- Adapts the NEMA 23 face of a linear stage to a NEMA 34 motor.
- All positions are from the shaft axis.
- Stage side: flat plate 10 thick with a 38.16 bore and M5 through threads on a 47.14 square. A coupling, 32 across, begins 9 below its outer face.
- Motor side: 73.03 spigot about 2 high, 5.5 flange holes on a 69.6 square, flange about 86 square, 14 mm shaft 32 to 40 long.
- The tip of a 32 shaft must come where a 21 shaft would end on the bare stage.
- It carries 4.5 N m and a 4 kg motor, indoors.
- We need 1,000 a year.

Matching the two shaft lengths sets the thickness: 32 - 21 = 11. The plate is milled from 6061-T6, 85 square with 3 mm corners, so it stays within the motor's flange.

A spigot of 38.12, 2 long, centres it in the stage's bore and stops 7 short of the coupling. On the other face a pilot of 73.09, 2.5 deep, takes the motor's spigot. A 32 hole passes the shaft.

The four screws into the stage lie partly under the motor's spigot. Their seats are therefore 7.8 deep, which puts 5 mm heads 0.3 below the pilot's floor and leaves 3.2 of metal under them.

The motor's threads are M5, because an M6 screw doesn't pass a 5.5 flange hole. They run through the full 11.

CAD program (CadQuery, mm):

```python
"""Motor plate. Adapter from the end plate's NEMA 23 face at z = 0 to a NEMA 34 motor."""

import cadquery as cq

CLEARANCE = {3: 3.4, 4: 4.5, 5: 5.5, 6: 6.6}
COUNTERBORE = {3: 6, 4: 8, 5: 9.5, 6: 10.4}
LEAD_IN, EDGE_BREAK = 0.5, 0.4
M5_SINK = 5.3  # depth of the seats for M5 heads below the NEMA 34 pilot's floor
NEMA23_SPIGOT, NEMA34_SPIGOT, PILOT_PLAY = 38.1, 73.03, 0.06  # a motor's spigot may be 0.05 over size
NEMA23_PILOT, NEMA23_SQUARE = round(NEMA23_SPIGOT + PILOT_PLAY, 2), 47.14  # NEMA 23 face on the end plate
NEMA34_SQUARE, NEMA34_SCREW = 69.6, 5  # NEMA 34 threads, through the motor plate: M5 passes the motor's 5.5 flange holes
NEMA34_PILOT, NEMA34_DEPTH = round(NEMA34_SPIGOT + PILOT_PLAY, 2), 2.5  # NEMA 34 pilot in the motor plate
MOTOR_PLATE_W, MOTOR_PLATE_T, MOTOR_PLATE_CORNER = 85, 11, 3
SPIGOT_D, SPIGOT_L, SHAFT_HOLE = NEMA23_PILOT - 0.04, 2, 32
MOTOR_PLATE_GRIP = MOTOR_PLATE_T - NEMA34_DEPTH - M5_SINK


def plate(width, corner, thickness):
    """A plate on z = 0 with the edges of both faces broken."""
    return (
        cq.Workplane("XY")
        .box(width, width, thickness, centered=(True, True, False))
        .edges("|Z")
        .chamfer(corner)
        .edges("#Z")
        .chamfer(EDGE_BREAK)
    )


blank = plate(MOTOR_PLATE_W, MOTOR_PLATE_CORNER, MOTOR_PLATE_T)
spigot = (
    cq.Workplane("XY")
    .circle(SPIGOT_D / 2)
    .extrude(-SPIGOT_L)
    .faces("<Z")
    .edges()
    .chamfer(LEAD_IN)
)

adapter = (
    blank.union(spigot)
    # NEMA 34 pilot and threads
    .faces(">Z")
    .workplane(origin=(0, 0, MOTOR_PLATE_T))
    .hole(NEMA34_PILOT, NEMA34_DEPTH)
    .faces(">Z")
    .edges("%CIRCLE")
    .chamfer(LEAD_IN)
    .faces(">Z")
    .workplane(origin=(0, 0, MOTOR_PLATE_T))
    .hole(SHAFT_HOLE)
    .rarray(NEMA34_SQUARE, NEMA34_SQUARE, 2, 2)
    .hole(NEMA34_SCREW)
    .rarray(NEMA23_SQUARE, NEMA23_SQUARE, 2, 2)
    .cboreHole(CLEARANCE[5], COUNTERBORE[5], MOTOR_PLATE_T - MOTOR_PLATE_GRIP)
)

result = adapter
```
